This shaft carries the right-hand rotor of a display model, which is turned by hand. Stations are in mm from the hub's face, positive aft.

- Two sintered bushes of 8 mm bore, at -62 to -50 and -20 to -8.
- Two set collars, 8 mm bore, at -70.2 to -62.2 and -8 to 0. The hub seats on the second.
- Hub bore: 8.4 mm and 33 mm deep, with a flat 3 mm from the axis. An M3 screw crosses it at 24, from the flat's side.
- The left rotor's hub has its flat 2.5 mm from the axis, and must not go on this shaft.
- Load: 100 N across the hub, up to 50 mm aft of its face.
- Indoors, no rust; three a year.

Bushes and collars all want a true 8 mm, so I start from ground stainless bar, 8 f7, and leave its surface alone. It is cut to 105 mm and chamfered 0.5 mm at both ends, which leads it into the bushes. It reaches 32 mm into the hub and ends 2.8 mm beyond the inboard collar.

From the hub's face aft, one milled flat lies 3 mm from the axis. It keys the rotor, and it is too shallow to enter a hub whose flat is at 2.5 mm. It stops at the face, so both collars and bushes keep the full round. An M3 cross hole at 24 mm takes the hub's screw, which pulls flat against flat.

Bending is greatest in the aft bush, where 100 N x 64 mm = 6.4 N m on a full section of 50 mm³ gives about 129 MPa. Where the flat begins, 5 N m on 41 mm³ gives about 121 MPa. Both are roughly half the yield of 303.

The part in CadQuery (millimetres):

```python
"""Right shaft."""

import cadquery as cq

LEAD = 0.5
FAIRING_L = 30
HUB_AT = FAIRING_L + 1
BUSH_D = 8
SHAFT_D, SHAFT_TAIL = BUSH_D - 0.03, -42  # ground bar, 8 f7
SHAFT_L, SHAFT_FLAT = {-1: 115, 1: 105}, {-1: 2.5, 1: 3}  # the flat is measured from the axis
SHAFT_REACH = {side: SHAFT_TAIL + length - HUB_AT for side, length in SHAFT_L.items()}  # into the hub
HUB_SCREW_AT = 24
side = 1

rod = (
    cq.Workplane("XY", origin=(0, 0, SHAFT_REACH[side] - SHAFT_L[side]))
    .circle(SHAFT_D / 2)
    .extrude(SHAFT_L[side])
    .edges("%CIRCLE")
    .chamfer(LEAD)
)
flat = (
    cq.Workplane("XY")
    .box(BUSH_D, BUSH_D, SHAFT_L[side], centered=(True, False, False))
    .translate((0, -SHAFT_FLAT[side] - BUSH_D, 0))
)
screw = cq.Workplane("XZ", origin=(0, 0, HUB_SCREW_AT)).circle(3 / 2).extrude(BUSH_D, both=True)  # M3

result = rod.cut(flat).cut(screw)
```
